We need a thread for M6 inside closed aluminium tubes whose 4 mm walls are too thin for it. The tubes are 32 mm wide inside, and the part can only go in from an open end, up to half a metre from its place.

There are two uses. In the top rails it takes two M6 bolts, 100 mm apart, which clamp a gantry's end plate; their tips reach 8 mm past the wall's inner face. Pins carry the gantry's weight, so the bolts only clamp. In the bottom sills it takes one M6 foot stud, which reaches 6 mm past the wall. The part must stay in place while a bolt is out. Make one design for both; 160 a year.

One flat bar serves both places: 130 x 25 x 10, sawn from 6061 and drilled and tapped in a jig.

It is 25 wide, so it slides freely along the 32 mm inside. Its thickness comes from the longer bolts: 8 mm of M6 is eight turns, twice what the tube's wall would give, and 2 mm remain beyond the tip. The foot's stud still finds six turns.

The two M6 threads lie 50 each side of the middle. At the middle is an M4 thread for a countersunk screw through the tube's wall. That screw draws the bar against the wall and keeps it there when the bolts are out. In a sill the foot uses one M6 thread and the other stays empty, which is simpler than keeping two kinds of bar. It lies hidden and dry, so it stays bare.

The part in CadQuery (millimetres):

```python
"""Nut bar, drawn in its place: z = 0 is the outer face of the tube's wall, z points out of the tube, and the bar lies against the wall's inner face."""

import cadquery as cq

TUBE_WALL = 4
NUT_BAR, NUT_BAR_HOLES = (130, 25, 10), 100  # inside a tube, where its wall is too thin for M6
NUT_BAR_SCREW_D = 4
HANGER_BOLTS_D = 6


def make_nut_bar():
    return (
        cq.Workplane("XY", origin=(0, 0, -TUBE_WALL - NUT_BAR[2]))
        .box(*NUT_BAR, centered=(True, True, False))
        .faces(">Z")
        .workplane(origin=(0, 0, 0))
        .pushPoints([(-NUT_BAR_HOLES / 2, 0), (NUT_BAR_HOLES / 2, 0)])
        .hole(HANGER_BOLTS_D)
        .faces(">Z")
        .workplane(origin=(0, 0, 0))
        .hole(NUT_BAR_SCREW_D)
    )


result = make_nut_bar()
```
